Background: a boom with a heavy head at its end swings on a slewing ring. Two upright side webs form the boom. This part ties them together at the bottom and joins them to the ring's seat.

Datum is the slew axis, with the front at -y; mm.

- Webs: inner faces at x = ±143.8.
- Ring's seat: a steel disc 262 across, centred on the axis.
- Front cross tube: 40 x 40, lying on top of this part at y = -358, from web to web.
- Two ribs, 4 thick and 50 high, stand on this part at y = ±138, from web to web. They stiffen it against the head's weight.
- M6 screws for a stop dog pass at (±25, -165), and M6 studs for a turntable at (±122, ±103).
- The boom's rear cover is at y = 153.8.
- Load: the slew drive's peak of 700 N m, which is 630 N sideways at the head, 1,117 from the axis.
- Weight at the boom costs stability.
- 150 a year.

Seen from above, the two webs are long thin strips that a side load would fold over like a parallelogram. A flat plate between them stops that, and it needs neither bends nor tooling. I laser cut it from 4 mm S235 and weld it in.

It is 287.6 mm wide, to fill the space between the webs, and runs from y = -378, under the whole cross tube, to y = 145. A 262.3 mm hole takes the ring's seat, with 0.3 mm of play for the weld.

Ahead of the seat a full plate would be wasted weight. Three triangular windows leave a truss: 16 mm strips along the webs, a 50 mm band under the cross tube, and two diagonals 31 mm wide. The 630 N puts about 445 N into each diagonal, or 4 MPa, so stiffness is never in question.

The six screw and stud holes are 6.6 mm.

The part in FreeCAD (millimetres):

```python
"""Boom base. It runs on to the front cross, as a truss that takes the slew drive's side load."""

import FreeCAD as App
import Part
from FreeCAD import Vector

SIDES = (-1, 1)
COVER_T, COVER_PLAY = 1.2, 1                    # covers stand that far off their welded frames, on a shim at each screw that is chosen to suit after coating
CLEAR = {3: 3.4, 4: 4.5, 5: 5.5, 6: 6.6, 8: 9, 12: 13}
WELD_GAP = 0.3
DECK_Z = 339
RING_H = 36
SEAT_T = 8
BOOM_SEAT_D = 262
RING_Z = DECK_Z + SEAT_T
TABLE_T = 2
TABLE_Z = RING_Z + RING_H
TABLE_SCREW_Y = 103
TABLE_STUD_X = 122
DOG_R = 165
DOG_BOLTS = (-25, 25)
BOOM_Z = TABLE_Z + TABLE_T
BOOM_HALF = 150
BOOM_TAIL = 155
WEB_T = 4
WEB_IN = BOOM_HALF - COVER_T - COVER_PLAY - WEB_T
CROSS = 40
CROSS_AT = [(-75, 536), (-358, BOOM_Z + WEB_T + 20)]
BASE_FRONT = CROSS_AT[1][0] - CROSS / 2


def outline(z, height, r, *corners):
    """A closed outline, extruded up from z, with its corners rounded."""
    points = [Vector(x, y, z) for x, y in corners]
    face = Part.Face(Part.makePolygon(points + points[:1]))
    solid = face.extrude(Vector(0, 0, height))
    upright = [e for e in solid.Edges if abs(e.Vertexes[0].Z - e.Vertexes[-1].Z) > height / 2]
    return solid.makeFillet(r, upright)


def window(z, height, u0, v0, u1, v1, r):
    return outline(z, height, r, (u0, v0), (u1, v0), (u1, v1), (u0, v1))


def holes(d, *spots):
    return [Part.makeCylinder(d / 2, WEB_T + 2, Vector(x, y, -1)) for x, y in spots]


def grid(u, v, across, high):
    return [(u + i * across / 2, v + j * high / 2) for i in SIDES for j in SIDES]


DOG_SCREWS = [(x, -DOG_R) for x in DOG_BOLTS]
TABLE_STUDS = grid(0, 0, 2 * TABLE_STUD_X, 2 * TABLE_SCREW_Y)

edge, front, rear = WEB_IN - 16, BASE_FRONT + CROSS + 10, -200
base = window(0, WEB_T, -WEB_IN, BASE_FRONT, WEB_IN, BOOM_TAIL - 10, 2)
cuts = [outline(-1, WEB_T + 2, 8, (22 - edge, front), (edge - 22, front), (0, rear - 22))]
for s in SIDES:
    cuts.append(outline(-1, WEB_T + 2, 8, (s * edge, front + 22), (s * edge, rear), (s * 22, rear)))
cuts += holes(BOOM_SEAT_D + WELD_GAP, (0, 0))
cuts += holes(CLEAR[6], *DOG_SCREWS, *TABLE_STUDS)
for tool in cuts:
    base = base.cut(tool)

result = base
Part.show(result)
```
